We need the piece that carries the shoulder motor of a welding arm on its reducer and closes the reducer's grease room.

Datum: the reducer's rear face, 221 mm across, on the joint axis.
- Reducer: sixteen 9 mm holes on a 204 mm circle, with M8 threads in the casting behind. A 186 mm spigot stands 10 mm proud; turning gears reach 16.3 mm.
- Motor: 130 mm square; its face must stand at 55 mm. Pilot 110 × 3 mm, four M8 screws on 145 mm, 11.6 kg, 26 N m peak. The gear on its shaft is 34 mm across.
- Up to 30 mm above the datum everything sits in a 223 mm bore.

The screws that clamp the reducer pass through your piece, and that joint carries 3,000 N m peak. Grease must be filled and drained from the motor side. No leaks. 300 a year.

The clamp decides the material. Each of the sixteen screws must resist 3,000 / (16 × 0.102) = 1.8 kN of slip, so the flange has to stay hard under their heads for years. Cast iron is strong in compression and needs no washers. Everything important is round, so it is turned from continuous-cast bar, then drilled on the mill.

The rim is 220 mm across, leaving 1.5 mm all round in the bore. A recess of 186 mm centres on the reducer's spigot. It is 19 mm deep and clears the gears by 2.7 mm. Above it a thick web carries the motor, with a 110 mm pilot recess 4 mm deep and M8 threads 16 mm long. The 52 mm centre hole passes the 34 mm gear.

The rim is turned down to 29 mm thick, and the M8 heads stand free on it. A rim 9 mm higher needs 14 mm counterbores for them: only 1 mm of iron then stands outside each, and the rim's 1 mm chamfer thins it to a knife edge at the top, which chips. Between the low rim and the web 10 mm of iron remains, plenty for the motor. An O-ring groove in each joint face keeps the grease in. Two M10 holes, opposite each other at 77 mm radius, let it in and out.

The model, in FreeCAD:

```python
"""J2 motor flange. z = 0 lies 30 mm above the reducer's rear face, and +z points to the motor."""

import FreeCAD as App
import Part
from FreeCAD import Vector
from math import cos, radians, sin, tan

PITCH = {8: 1.25}  # ISO 261
TAP_DRILL = {8: 6.8, 10: 8.5}
CLEARANCE = {8: 9}  # ISO 273
LEAD = 0.5  # lead-in chamfer
GROOVE_WIDTH = 2
GROOVE_DEPTH = 1.15

REDUCER_BODY = 93  # radius
PILOT = 110 / 2  # radius of the motor's pilot
O_RING = PILOT + 2  # bore radius of the motor's O-ring
MOTOR_FACE = 25  # 55 mm above the reducer's rear face


def circle(r, count, first=0, z=0):
    angles = [radians(first + 360 * k / count) for k in range(count)]
    return [Vector(r * cos(a), r * sin(a), z) for a in angles]


def turn(edges):
    """Revolves a profile."""
    return Part.Face(Part.Wire(edges)).revolve(Vector(0, 0, 0), Vector(0, 0, 1), 360)


def tapped(m, depth, drilled, blind=True):
    """The cutter of a tapped hole that enters at z = 0 and goes down."""
    r = TAP_DRILL[m] / 2
    tip = drilled + (r / tan(radians(140 / 2)) if blind else 0)
    outline = [(0, 1), (m / 2, 1), (m / 2, -depth), (r, -depth), (r, -drilled), (0, -tip), (0, 1)]
    return turn(Part.makePolygon([Vector(x, 0, z) for x, z in outline]).Edges)


# Profile as (radius, z), from the top of the rim's fillet round to its foot
profile = [
    (88, 1),
    (88, MOTOR_FACE - 1),
    (87, MOTOR_FACE),
    # groove for the motor's O-ring
    (O_RING + GROOVE_WIDTH, MOTOR_FACE),
    (O_RING + GROOVE_WIDTH, MOTOR_FACE - GROOVE_DEPTH),
    (O_RING, MOTOR_FACE - GROOVE_DEPTH),
    (O_RING, MOTOR_FACE),
    # pilot seat and bore
    (PILOT + LEAD, MOTOR_FACE),
    (PILOT, MOTOR_FACE - LEAD),
    (PILOT, MOTOR_FACE - 4),
    (26 + LEAD, MOTOR_FACE - 4),
    (26, MOTOR_FACE - 4 - LEAD),
    (26, -11 + LEAD),
    (26 + LEAD, -11),
    # seat of the reducer's body, with an O-ring groove that is open to it
    (REDUCER_BODY, -11),
    (REDUCER_BODY, -30 + GROOVE_DEPTH),
    (REDUCER_BODY + GROOVE_WIDTH, -30 + GROOVE_DEPTH),
    (REDUCER_BODY + GROOVE_WIDTH, -30),
    # rim
    (110 - LEAD, -30),
    (110, -30 + LEAD),
    (110, -2),
    (109, -1),
    (90, -1),
]
points = [Vector(x, 0, z) for x, z in profile]
middle = Vector(90 - 2 * cos(radians(45)), 0, 1 - 2 * sin(radians(45)))
fillet = Part.Arc(points[-1], middle, points[0]).toShape()
flange = turn(Part.makePolygon(points).Edges + [fillet])

# the case screws' heads stand free on the rim
cutters = [Part.makeCylinder(CLEARANCE[8] / 2, 31, at) for at in circle(102, 16, 11.25, -31)]

motor_hole = tapped(8, 16, 16 + 3 * PITCH[8])
cutters += [motor_hole.translated(at) for at in circle(145 / 2, 4, 45, MOTOR_FACE)]

through_hole = tapped(10, 12, 36 + 1, blind=False)
cutters += [through_hole.translated(at) for at in circle(77, 2, 90, MOTOR_FACE)]

result = flange.cut(cutters)
Part.show(result)
```
